- Friction face of a slipping clutch in a robot joint's brake; one lies on each side of a steel star.
- The star is hardened, 2 mm thick, with a 32.1 mm bore, a ring 39 mm across and three arms.
- The washer sits on a 32 mm aluminium hub with two flats 30 mm apart, and must turn with it, so that the soft hub never rubs.
- Behind one washer presses a wave spring, 41.6 mm across, with 170 N. Behind the other lies a retaining ring, 37 mm across. A shim under the spring takes up differences in thickness.
- The clutch must slip at 1.35 Nm when the star is stopped at 3,030 rpm, without seizing after months at rest.
- Dry, up to 90 °C.
- 24,000 a year.

The clutch seldom slips but must then do so smoothly, so hardened steel runs on phosphor bronze, which doesn't seize on it. With friction of about 0.22 at 18 mm radius, two faces under 170 N give 2 × 0.22 × 170 × 0.018 = 1.35 Nm. The real value is set with the shim.

The bore is a 32.1 mm circle cut by two flats 30.1 mm apart, 0.05 mm clear of the hub on each side. Each washer takes half the torque. Its flats pass that on at corners about 11 mm apart, with some 60 N, which a 1 mm edge bears easily.

At 47 mm across it covers the star's ring and the roots of its arms, and reaches past the spring and the retaining ring. Both sides are alike, so it fits either way up. A compound die blanks bore and rim in one stroke, which keeps them concentric.

The part in CadQuery (millimetres):

```python
"""Large clutch washer. One on each side of the star, keyed to the hub: only hardened steel on bronze slips."""

import cadquery as cq

CLUTCH_WASHER_T, CLUTCH_PLAY = 1, 0.05

clutch_r, washer_r = 16, 23.5
snap_depth = 0.85  # DIN 471 ring
hub_flat = clutch_r - snap_depth - 0.15

bore = (
    cq.Workplane("XY")
    .circle(clutch_r + CLUTCH_PLAY)
    .extrude(CLUTCH_WASHER_T)
    .intersect(
        cq.Workplane("XY")
        .rect(2 * (hub_flat + CLUTCH_PLAY), 3 * clutch_r)
        .extrude(CLUTCH_WASHER_T)
    )
)

result = cq.Workplane("XY").circle(washer_r).extrude(CLUTCH_WASHER_T).cut(bore)
```
